Inside a battery case, one member along each side joins base to lid, backs their seam and anchors the bars that hold the batteries down. x is from the case's centre, y from its rear face, z from mid-height.

The walls' inner faces are at x ±217.8. Round M3 screw holes at y 40/195/350/505, z ±20, they are dimpled in to ±216.8. Rack-ear screws, M4, enter at y 540/570, z ±20. The 0.5 seam lies within 0.75 of mid-height. The front panel's back is at y 587.6.

Four hold-down bars and a fuse bar rest at z 35.75 and need M4 threads at x ±208, y 77.5/225.5/256/310.5/539.5. Foam presses on one bar with 210 N. With the case upside down, its 147 N of batteries squeeze the foam further: they are 151 long in y and the bar lies 36 off their middle, so they tip about their edge, 39.5 beyond the bar. The bar then carries 147 × 75.5 / 39.5 = 281 N, or 140 N at each end.

Batteries reach x ±202.5, and floor channels reach up to z −40. Dry, 40 °C. 8,000 a year.

A channel does all three jobs: its web joins the case halves and its upper flange carries the bars. It is stamped from 1.2 mm galvanised steel and needs no paint inside the case. 8,000 a year justify the die.

The channel is 71.5 high, which puts its flanges at z ±35.75. Both have the five M4 threads, so the same part, turned over, fits the other side. The flanges are 14 wide and end at x 202.8, just clear of the batteries. Drawn collars give the M4 threads 2.3 of length against the 140 N pull.

The web bears on the walls' dimples and so stands 1 off the wall. Three ribs, 176 × 10, are pressed out by that 1 and back the seam. Pads under the ear screws are pressed out as far, so those screws don't pull the wall in; each pad is holed for a pressed-in nut. The front end stops 0.2 behind the front panel and supports it.

CAD program (CadQuery, mm):

```python
"""Side rail. Joins the pack's base and lid and carries the hold-down bars, either way up.

Drawn for the +x side, with x = 0 on the web's outer face, 216.8 from the case's centre.
y is from the case's rear face and z from mid-height.
"""

import cadquery as cq


def grid(xs, ys):
    return [(x, y) for x in xs for y in ys]


WIDTH = 438
DEPTH = 615  # with the bezel
BEZEL_DEPTH = 25
CASE_DEPTH = DEPTH - BEZEL_DEPTH
PACK_T, PACK_ROW = 1.2, 20
PLATE_T = 1.2  # end panels, side members, floor channels
SIDE_SCREWS = (40, 195, 350, 505)  # along y
EAR_SCREWS = (540, 570)  # along y
PAINT_PLAY = 0.2  # where painted sheets are stacked
SIDE_FROM, SIDE_TO = 12, CASE_DEPTH - PACK_T - PLATE_T - PAINT_PLAY
DIMPLE_H = 1
SEAM_RIB, SEAM_RIB_R, SEAM_RIB_PITCH = (176, 10), 3, 188  # a row on the side members, behind the seam
EAR_PAD_D = 9  # pads on the side members, with a clinch nut for each ear screw
RAIL_H, RAIL_FLANGE = 71.5, 14
COLLAR_H = {3: 1.0, 4: 1.1}  # drawn and tapped collars
CLINCH_HOLE = 5.4  # for self-clinching nuts, M4
ROWS = (189.5, 346.5, 503.5)
CROSS_Y = 75.5
HOLD_SCREWS = 416
HOLD_YS = (CROSS_Y + 2, *(y + 36 * way for y, way in zip(ROWS, (1, -1, 1))))
CARRIER_Y = 256


def channel(width, height, length, t):
    """Sheet folded square at an inside radius of t."""
    return (
        cq.Workplane("XZ", origin=(0, SIDE_TO, 0))
        .moveTo(-width, -height / 2)
        .hLineTo(-2 * t)
        .tangentArcPoint((2 * t, 2 * t))
        .vLineTo(height / 2 - 2 * t)
        .tangentArcPoint((-2 * t, 2 * t))
        .hLineTo(-width)
        .vLine(-t)
        .hLineTo(-2 * t)
        .tangentArcPoint((t, -t))
        .vLineTo(-height / 2 + 2 * t)
        .tangentArcPoint((-t, -t))
        .hLineTo(-width)
        .close()
        .extrude(length)
    )


def collars(body, spots, size, t, face):
    """Collars, drawn out of the back of the sheet that lies under the face."""
    depth = t + COLLAR_H[size]
    outer = cq.Workplane(face).pushPoints(spots).circle((size + t) / 2).extrude(-depth)
    bore = cq.Workplane(face).pushPoints(spots).circle(size / 2).extrude(-depth)
    return body.union(outer).cut(bore)


def dimples(body, spots, d, hole, t):
    """Flat-bottomed and pierced, with walls at 45 degrees."""
    pads = cq.Workplane("YZ").pushPoints(spots).circle(d / 2 + DIMPLE_H).extrude(DIMPLE_H, taper=45)
    bores = cq.Workplane("YZ", origin=(-t, 0, 0)).pushPoints(spots).circle(hole / 2).extrude(t + DIMPLE_H)
    return body.union(pads).cut(pads.translate((-t, 0, 0))).cut(bores)


rail = channel(RAIL_FLANGE, RAIL_H, SIDE_TO - SIDE_FROM, PLATE_T)

# Ribs that back the seam, a row of tapped collars each for base and lid, and pads under the ear
rib_section = (
    cq.Sketch()
    .rect(*(size + 2 * DIMPLE_H for size in SEAM_RIB))
    .vertices()
    .fillet(SEAM_RIB_R + DIMPLE_H)
)
for i in (-1, 0, 1):
    rib_y = (SIDE_FROM + SIDE_TO) / 2 + i * SEAM_RIB_PITCH
    rib = cq.Workplane("YZ", origin=(0, rib_y, 0)).placeSketch(rib_section).extrude(DIMPLE_H, taper=45)
    rail = rail.union(rib).cut(rib.translate((-PLATE_T, 0, 0)))

rows = (-PACK_ROW, PACK_ROW)
rail = collars(rail, grid(SIDE_SCREWS, rows), 3, PLATE_T, cq.Plane.named("YZ"))
rail = dimples(rail, grid(EAR_SCREWS, rows), EAR_PAD_D, CLINCH_HOLE, PLATE_T)

for way in (-1, 1):
    flange = cq.Plane(
        origin=((HOLD_SCREWS - WIDTH) / 2 + PACK_T + DIMPLE_H, 0, way * RAIL_H / 2),
        xDir=(0, 1, 0),
        normal=(0, 0, way),
    )
    rail = collars(rail, [(y, 0) for y in (*HOLD_YS, CARRIER_Y)], 4, PLATE_T, flange)

result = rail
```
